Every tool on a small robot bolts to this rotating flange, which also joins the last reducer to its bearing.

1. Datum: the tool face, z = 0. Interface: ISO 9409-1-40-4-M6, with four M6 on 40 mm, a 25 mm recess and a 6 mm pin hole on the same circle.
2. Behind: a bearing with a 30 mm bore and an inner ring 38 mm across, 10 mm wide, front face at z −12.
3. A fixed ring in front of it has a 51 mm bore and ends at z −8.5.
4. The reducer's cup and a clamping ring, each with a 10 mm centre hole and six M5 screws on 19 mm, press on the bearing's inner ring from behind.
5. Torque: 12 N m rated, 34 N m peak. Payload: 6 kg.
6. Tools are changed often; the face must resist wear and rust.
7. A zero mark on the rim. 500 a year.

Tool face, bearing seat and reducer pilot must share one axis, so they are turned as one piece. Repeated tool changes wear threads and recess. That favours 42CrMo4 with a nickel finish over aluminium.

The rim is 60 mm across and 8 mm thick, and ends 0.5 mm before the fixed ring. The standard's rim is 50 mm, so tools have to centre in the recess and not on the outside. A 50 mm neck enters that ring with 0.5 mm all round. Only a 33.6 mm shoulder touches the bearing, so the outer ring stays free.

The 30 mm stub ends 0.02 mm short of the bearing's rear face. The clamping ring therefore nips the bearing first and then rests on the stub. A 10 mm pilot centres ring and cup. Six M5 threads carry the peak torque: 34/0.0095/6 = 600 N each, which friction under the tightened screws takes.

The M6 threads run through to the back, so tool screws mustn't reach deeper than 11 mm.

The model, in CadQuery:

```python
"""Tool flange."""

import math
import cadquery as cq

FLANGE_FACE = 100
LEAD_IN = 0.5
PITCH = {3: 0.5, 4: 0.7, 5: 0.8, 6: 1, 8: 1.25, 10: 1.5, 12: 1.75, 16: 2, 20: 2.5}
TAP_DRILL = {3: 2.5, 4: 3.3, 5: 4.2, 6: 5, 8: 6.8, 10: 8.5, 12: 10.2, 16: 14, 20: 17.5}


def polar(radius, angle, centre=(0, 0)):
    return (centre[0] + radius * math.cos(math.radians(angle)), centre[1] + radius * math.sin(math.radians(angle)))


def bolt_circle(diameter, count, first=0, centre=(0, 0)):
    return [polar(diameter / 2, first + 360 * k / count, centre) for k in range(count)]


J6_BEARING = (30, 55, 10)
BOSS_FRONT = 88
CUP_BORE = 10
CUP_HOLES = bolt_circle(19, 6)
J6_BEARING_LEVEL = BOSS_FRONT - J6_BEARING[2]
RETAINER_BORE = 51
FLANGE, FLANGE_RECESS, FLANGE_HOLES, FLANGE_DOWEL = 60, 25, bolt_circle(40, 4, 45), (0, 20)


def turned(profile):
    """A solid about z from its half section of (diameter, z) corners."""
    return cq.Workplane("XZ").polyline([(d / 2, z) for d, z in profile]).close().revolve(360, (0, 0), (0, 1)).val()


def drill_point(diameter, depth):
    return [(diameter, -depth), (0, -depth - diameter / 2 / math.tan(math.radians(59)))]


def tapped(size, depth):
    """A blind thread, drilled three pitches deeper."""
    return turned([(0, 0), (size, 0), (size, -depth), (TAP_DRILL[size], -depth), *drill_point(TAP_DRILL[size], depth + 3 * PITCH[size])])


def reamed(diameter, depth):
    """A blind hole for a pin, drilled 2 deeper than it is reamed."""
    return turned([(0, 0), (diameter + 2 * LEAD_IN, 0), (diameter, -LEAD_IN), (diameter, -depth), (ream_drill(diameter), -depth), *drill_point(ream_drill(diameter), depth + 2)])


def ream_drill(diameter):
    return round(diameter, 1) - (0.2 if diameter < 13 else 0.5)


ZERO_DOT = (2, 0.6)

STUB_END, BEARING_SHOULDER = J6_BEARING_LEVEL + 0.02 - FLANGE_FACE, BOSS_FRONT - FLANGE_FACE  # the stub is faced to suit its bearing, so that the clamping ring nips it and then lies on the stub

flange = (
    cq.Workplane("XY")
    .circle(FLANGE / 2).extrude(BEARING_SHOULDER + 4)
    .faces("<Z").workplane().circle((RETAINER_BORE - 1) / 2).extrude(3)
    .faces("<Z").workplane().circle(33.6 / 2).extrude(1)
    .faces("<Z").workplane().circle(J6_BEARING[0] / 2).extrude(BEARING_SHOULDER - STUB_END)
    .faces("<Z").edges().chamfer(LEAD_IN)
    .faces("<Z").workplane().circle((CUP_BORE - 0.02) / 2).extrude(5)
    .faces("<Z").edges().chamfer(LEAD_IN)
    .faces(">Z").workplane().hole(FLANGE_RECESS, 6)
    .faces(">Z").edges().chamfer(LEAD_IN)
)

flange = flange.copyWorkplane(cq.Workplane("XY")).pushPoints(FLANGE_HOLES).hole(6, -BEARING_SHOULDER)

dowel_hole = reamed(6, 6)
flange = (
    flange.copyWorkplane(cq.Workplane("XY"))
    .pushPoints([FLANGE_DOWEL])
    .cutEach(lambda loc: dowel_hole.moved(loc), True)
)

cup_hole = tapped(5, 11.2)
flange = (
    flange.copyWorkplane(cq.Workplane(cq.Plane((0, 0, STUB_END), (1, 0, 0), (0, 0, -1))))
    .pushPoints(CUP_HOLES)
    .cutEach(lambda loc: cup_hole.moved(loc), True)
)

zero_mark = turned([(0, 1), (ZERO_DOT[0], 1), *drill_point(*ZERO_DOT)])
flange = (
    flange.copyWorkplane(cq.Workplane("ZX", origin=(0, FLANGE / 2, 0)))
    .pushPoints([(-4, 0)])
    .cutEach(lambda loc: zero_mark.moved(loc), True)
)

result = flange
```
